A server's chipset sits under an expansion card and needs its own heat sink.

- Chip: 27 x 27 mm, 8 W. Its top face is the datum, Z 0, and its middle is X 0, Y 0.
- Air flows along X at about 3 m/s, up to 35 °C. Keep the sink within 45 K of it.
- Parts on the card's back hang at Z 10.5.
- The board has two 3.2 mm holes at Y -21.5 and 21.5, X 0, for sprung push pins that bear on a 2 mm thick flange.
- Room on the board: 50 mm along X, 60 mm along Y.
- 30,000 a year, at low cost.

With the air always along X, one section can run the whole length, so I extrude it in 6063 aluminium, saw it to 44 mm and drill two holes. No tool is needed beyond the extrusion die.

The sink is 9.5 mm high, which leaves 1 mm under the card's parts. On a 2 mm base stand twelve fins, 1.2 mm thick at 3 mm pitch, with 1.8 mm gaps for the air. They cover 34.2 mm of the 52 mm width. The bare strip on each side, 8.9 mm wide, takes the push pins in 3.2 mm holes, 43 mm apart.

The fins and base offer about 0.010 m2. At an assumed 25 W/m2K, 8 W makes 8 / (25 x 0.010) = about 32 K over the air, inside the 45 K allowed. The true figure depends on how much air gets under the card.

The part in OpenSCAD (millimetres):

```openscad
// Chipset sink.

$fn = 96;

SMALL_BASE_T = 2;
PIN_D = 3;
CHIP_SINK = [44, 52, 9.5];  // 1 under the parts on a PCIe card's back
CHIP_FINS = [12, 3, 1.2];
CHIP_PINS = 43;

length = CHIP_SINK[0];
width = CHIP_SINK[1];
height = CHIP_SINK[2];

count = CHIP_FINS[0];
pitch = CHIP_FINS[1];
fin = CHIP_FINS[2];

eps = 0.01;

module base() {
    difference() {
        translate([-length / 2, -width / 2, 0])
            cube([length, width, SMALL_BASE_T]);
        for (y = [-CHIP_PINS / 2, CHIP_PINS / 2])
            translate([0, y, -eps])
                cylinder(d = PIN_D + 0.2, h = SMALL_BASE_T + 2 * eps);
    }
}

module fins() {
    for (i = [0 : count - 1])
        translate([-length / 2, (i - (count - 1) / 2) * pitch - fin / 2, SMALL_BASE_T - eps])
            cube([length, fin, height - SMALL_BASE_T + eps]);
}

module sink() {
    union() {
        base();
        fins();
    }
}

sink();
```
